A wire feeder presses 1.2 mm welding wire into two grooved rolls, each with a small ball bearing on a sprung lever. Design the lever. Datum: its pivot axis; x along the wire, y away from it.

- Pivot: shoulder screw, 6 mm across, 10 mm between head and body.
- Presser: bearing 4 x 13 x 5 mm beside the lever, on an M4 screw at x 13, y −9.1. A shim ring 4 x 6.5 x 0.6 mm under its inner ring keeps the outer ring off the lever.
- Spring: 8 mm across, 36 N, pushing toward the wire at x 38.5. A 4 mm stud runs through it and through the lever.
- Rest: with no wire in, the lever lies on a block whose top is at y −6, from x 31.5 to 44.5.
- Swing: up to 4°.
- Each feeder has two, so 240 a year.

Leverage does the work: 36 N at 38.5 mm becomes 36 × 38.5 / 13 = 107 N on the wire, so a light spring is enough.

The lever is 9.8 mm thick, which leaves 0.2 mm to turn freely on the 10 mm shoulder. It is milled from 6061, and the pivot hole is reamed to 6.03 mm. Below the pivot line a nose reaches down to carry the presser's M4 thread. The tail is straight and 8 mm high, flat at y −6 to lie on the block and flat at y 2 to seat the spring.

The stud stands still while the lever swings, so its hole is 5.2 mm wide for the 4 mm stud. Where the nose runs into the tail, 36 N × 13.5 mm on 9.8 x 8 mm gives about 5 MPa. Aluminium carries that easily.

The part in CadQuery (millimetres):

```python
"""Pressure arm. Its pivot is the z axis; x runs along the wire, y away from it."""

import math
import cadquery as cq

FEED_Z = 30
FEEDER_PIVOT, FEEDER_STUD = (6.5, 64), 45
PINION_TEETH, ROLL_TEETH, ROLL_SPREAD, ROLL_D = 18, 24, 19.5, 21  # module 1: 5.9 m of wire a minute
ROLL_Z = FEED_Z + math.sqrt(((PINION_TEETH + ROLL_TEETH) / 2) ** 2 - ROLL_SPREAD**2)
PRESSER_Z = ROLL_Z + ROLL_D / 2 + 6.6


def outline(points, thickness):
    """A polygonal plate, centred on the XY plane; a third number rounds that corner."""
    plate = cq.Workplane("XY").polyline([p[:2] for p in points]).close().extrude(thickness / 2, both=True)
    for p in points:
        if len(p) > 2:
            plate = plate.edges("|Z").edges(cq.selectors.NearestToPointSelector((*p[:2], 0))).fillet(p[2])
    return plate


t = 9.8
presser, stud = (ROLL_SPREAD - FEEDER_PIVOT[0], PRESSER_Z - FEEDER_PIVOT[1]), FEEDER_STUD - FEEDER_PIVOT[0]
arm = outline(
    [
        (-5.5, 5.5, 4),
        (-5.5, -6, 4),
        (presser[0] - 5, presser[1] - 5, 3),
        (presser[0] + 5, presser[1] - 5, 3),
        (presser[0] + 12, -6, 5),
        (stud + 6, -6, 2),
        (stud + 6, 2, 2),
        (stud - 10, 2, 5),
        (12, 5.5, 5),
    ],
    t,
)
arm = (
    arm.copyWorkplane(cq.Workplane("XY", origin=(0, 0, t / 2)))
    .pushPoints([(0, 0)])
    .hole(6.03)
    .copyWorkplane(cq.Workplane("XY", origin=(0, 0, t / 2)))
    .pushPoints([presser])
    .hole(4)
    .copyWorkplane(cq.Workplane("ZX", origin=(stud, 2, 0)))
    .pushPoints([(0, 0)])
    .hole(5.2)
)

result = arm
```
